Under a small toy quadcopter hangs a 6 g lithium cell, 17.2 x 28 x 7.7 mm, and this part shuts it in from below and shields its plug and leads in a crash. From the ground at the aircraft's centre (nose +y), the cell is centred at y 4.4 with its top at z 16, and its lower rear edge is bevelled by 2.6 mm. The frame's half of the bay ends at z 13.3 with an opening of 17.9 x 28.7 mm, and two 3.0 mm bosses for 1.4 x 4 screws end at z 12.5, at (±12.2, 0). The plug hangs down to z 15.8 at y -14.3, and the tail ends at y -23.8, with its underside at z 17. At least 5 mm must stay free above the ground; 200,000 are needed a year.

The cover has to be light and give when it hits the floor, so it is moulded in polypropylene with 0.85 mm walls.

A tray with a closed floor takes the lower part of the cell. Its rear edge slants up along the cell's bevel. From there a strap, 5 mm wide, dips to z 6 and climbs to the tail. It is a channel with cheeks 0.8 mm thick, which stiffen it, and the leads pass above them. It leaves the plug's sides open.

The two ears are cups, 3.2 mm across at the bottom, that slip over the frame's bosses. They locate the cover before any screw is in and share side knocks with the screws. A 1 mm floor in each cup leaves 3 mm of the 4 mm screw to bite. The tool parts at the tray's rim and along the cheeks, so no slide is needed.

CAD program (build123d, mm):

```python
"""Cell cover."""

from functools import cache
from math import radians, tan
from build123d import *

DRAFT = 0.6
LEAN = tan(radians(DRAFT))
FOOTED = (Align.CENTER, Align.CENTER, Align.MIN)
HUNG = (Align.CENTER, Align.CENTER, Align.MAX)
CAGE_Z = 17
END_Y = 23.8
SEAT_PLAY = 0.2
SMALL_BOSS_D = 3
SMALL_HOLE_D = 1.6
ARM_Z = 13.3
BAY_W, BAY_WALL, BAY_FRONT, BAY_BACK, BAY_Z, BAY_SLANT = 19.6, 0.85, 19.6, -10.8, 7.4, 3.2
BAY_Y, BAY_SEAM = (BAY_FRONT + BAY_BACK) / 2, ARM_Z
CUP_D, CUP_Z, CUP_FLOOR = 5.2, 12.5, 1  # the cell cover's two ears
STRAP_W, STRAP_T, STRAP_KNEE, CHEEK_T, CHEEK_Z = 5, 0.9, (-14.2, 6), 0.8, 9.8
FC_SCREW_X = 12.2


def level(z):
    return Plane.XY.offset(z)


def outline(*points):
    with BuildSketch() as shape:
        with BuildLine():
            Polyline(*points, close=True)
        make_face()
    return shape.sketch


def wedge(width, top, bottom, lean=LEAN):
    """The section of a wall that narrows downward."""
    narrow = width / 2 - (top - bottom) * lean
    return outline((-width / 2, top), (-narrow, bottom), (narrow, bottom), (width / 2, top))


def bay_plan(inset):
    """The outline of the flight cell's bay at its seam."""
    with BuildSketch() as plan:
        with Locations((0, BAY_Y)):
            RectangleRounded(BAY_W - 2 * inset, BAY_FRONT - BAY_BACK - 2 * inset, 1.4 - inset)
    return plan.sketch


def cover_body(inset):
    """The cell cover's tray, or with an inset its hollow; it rises at the back, where the cell is thin."""
    floor, back, slant = BAY_Z + inset, BAY_BACK + inset, BAY_SLANT - 0.6 * inset
    with BuildPart() as tray:
        extrude(level(BAY_SEAM) * bay_plan(inset), floor - BAY_SEAM, taper=DRAFT)
        extrude(Plane.YZ * outline((back, floor), (back + slant, floor), (back, floor + slant)), BAY_W, both=True, mode=Mode.SUBTRACT)
    return tray.part


def strap_lines():
    """The tail strap from its tip to the tray: its outer line, its inner line, and the top of its cheeks."""
    tail, (knee_y, low), post_y = (-END_Y - 0.1, CAGE_Z - 0.7), STRAP_KNEE, BAY_BACK - 0.15
    run = (knee_y - tail[0]) / (tail[1] - low)
    outer = [(tail[0], CAGE_Z), tail, STRAP_KNEE, (BAY_BACK + BAY_WALL - 0.1, low), (BAY_BACK + BAY_WALL, BAY_SEAM)]
    inner, cheeks = ([(knee_y + shift - run * (CAGE_Z - z), CAGE_Z), (knee_y + shift, z), (post_y - (BAY_SEAM - z) * LEAN, z), (post_y, BAY_SEAM)]
                     for shift, z in ((0.4, low + STRAP_T), (-0.6, CHEEK_Z)))
    return outer, inner, cheeks


def strap_channel():
    """The hollow between the strap's cheeks."""
    _, inner, _ = strap_lines()
    with BuildPart() as channel:
        extrude(Plane.YZ * outline(*inner, (inner[-1][0], CAGE_Z)), STRAP_W, both=True)
        extrude(Plane.XZ * wedge(STRAP_W - 2 * CHEEK_T, CAGE_Z, STRAP_KNEE[1]), END_Y, dir=(0, -1, 0), mode=Mode.INTERSECT)
    return channel.part


COVER_SCREWS = [(-FC_SCREW_X, 0), (FC_SCREW_X, 0)]


@cache
def make_cell_cover():
    """Shuts the flight cell in from below, and its strap guards the plug. The cell is charged in place; the cover comes off only for repair."""
    outer, _, cheeks = strap_lines()
    seat = SMALL_BOSS_D / 2 + SEAT_PLAY / 2
    with BuildPart() as strap:
        extrude(Plane.YZ * outline(*outer, *reversed(cheeks)), STRAP_W, both=True)
        extrude(Plane.XZ * wedge(STRAP_W, CAGE_Z, STRAP_KNEE[1]), END_Y + 1, dir=(0, -1, 0), mode=Mode.INTERSECT)
        add(strap_channel(), mode=Mode.SUBTRACT)
    with BuildPart() as cover:
        add([cover_body(0), strap.part])
        # two cupped ears, which the frame's bosses enter
        with BuildSketch(level(BAY_SEAM)):
            SlotCenterToCenter(2 * FC_SCREW_X, CUP_D)
        extrude(amount=CUP_Z - CUP_FLOOR - BAY_SEAM)
        with Locations(*[(x, y, CUP_Z) for x, y in COVER_SCREWS]):
            Cone(seat, seat + 0.25, BAY_SEAM - CUP_Z, align=FOOTED, mode=Mode.SUBTRACT)
            Cylinder(SMALL_HOLE_D / 2, CUP_FLOOR, align=HUNG, mode=Mode.SUBTRACT)
        add(cover_body(BAY_WALL), mode=Mode.SUBTRACT)
    return cover.part


result = make_cell_cover()
```
